- Warms a steel oil tube above a filling needle and holds it upright.
- Datum: tube axis, y to the rear, x to the right, mid-height.
- Tube: waist 14 across and 20.1 long between 16 mm shoulders. A cap clamps it from the front with M4 screws at x = ±15.5, mid-height, which reach up to 15 into the block.
- Rear: an insulating pad at y = 35, with M4 screws through it at x = ±11, mid-height, which reach 7.4 into the block.
- Right: a cold arm with its face at x = 25; don't touch it. Left: keep within x = -33; the arm beyond has a slot 5 high at mid-height, which lets a key through.
- Heater: cartridge 6 x 20, 20 W, limits itself at 90 °C, goes in from above and must be replaceable. Its 8 mm head needs a plug 10 across.
- Load: 49 N down at the tube.
- 300 machines a year, one each.

Heat has to cross from the cartridge to the tube, so I choose 6061 aluminium, milled and painted. The bore, the heater's hole and a ring 22 across round the bore, on top and underneath, are masked: 0.05 of paint on each face would use up the play at the waist, and paint in the holes would hold back the heat.

The block is 20 thick, which fits the waist with 0.1 of play, so the shoulders set the needle's height. A half bore of 14 in the front face takes the tube. The right side stops at 23.5, leaving 1.5 of air to the cold arm. The left runs out to -32 to make room for the heater at (-24, 27), where its plug clears the tube. The heater's hole is 6.1, right through, and an M4 set screw from the left holds the cartridge.

At about 0.1 kg the block stores 90 J/K, so 20 W lifts it 60 K in about five minutes before losses. It can reach 90 °C, which burns at a touch, and hands come close to it to change the needle. So after painting it gets a hot-surface label, ISO 7010 W017, 20 wide and rated for 120 °C. It goes on the top at (12, 22), behind the tube and to its right: straight behind, the tube would hide it from the front, and here most of it shows. It also clears the masked ring and the heater's plug. The label only warns; the metal stays as hot, so the needle is changed with the heater off and the block cool.

49 N at 35 from the pad is 1,715 N mm. The rear screws work over half the thickness, 10, so each pulls 86 N, which 7.4 mm of engaged thread takes easily.

The model, in CadQuery:

```python
"""Heater block. Drawn from the tube's axis, at mid-height. It warms the oil tube, whose waist lies in its front."""

import cadquery as cq

SIDES = (-1, 1)
PITCH = {3: 0.5, 4: 0.7, 5: 0.8, 6: 1, 8: 1.25}
SLIDER_T = 20
CLAMP_CAP_SCREW_X = 15.5
HEATED_XS = (-32, 23.5)
HEATED_L = 35
PAD_SCREW_XS = (-11, 11)
HEATER_AT = (-24, 27)
HEATER_D = 6
CORE_WAIST = 14


def drill(places, d, depth):
    return places.circle(d / 2).extrude(-depth)


def tap(places, d, depth, blind=True):
    """A blind thread is drilled three pitches deeper."""
    thread = drill(places, d, depth)
    if blind:
        thread = thread.union(drill(places, d - PITCH[d], depth + 3 * PITCH[d]))
    return thread


left, right = HEATED_XS
front = cq.Workplane("XZ").pushPoints([(k * CLAMP_CAP_SCREW_X, 0) for k in SIDES])
back = cq.Workplane("ZX", origin=(0, HEATED_L, 0)).pushPoints([(0, x) for x in PAD_SCREW_XS])
heater_end = cq.Workplane("ZY", origin=(left, HEATER_AT[1], 0))

heated = (
    cq.Workplane("XY", origin=(left, 0, 0))
    .box(right - left, HEATED_L, SLIDER_T, centered=(False, False, True))
    .edges("|Z")
    .fillet(2)
    .cut(cq.Workplane("XY").circle(CORE_WAIST / 2).extrude(SLIDER_T / 2, both=True))
    .cut(drill(cq.Workplane("XY", origin=(*HEATER_AT, SLIDER_T / 2)), HEATER_D + 0.1, SLIDER_T))
    .cut(tap(heater_end, 4, HEATER_AT[0] - left, blind=False))
    .cut(tap(front, 4, 17))
    .cut(tap(back, 4, 9))
)

# After painting, a hot-surface label 20 wide goes on top, centred at (12, 22)
result = heated
```
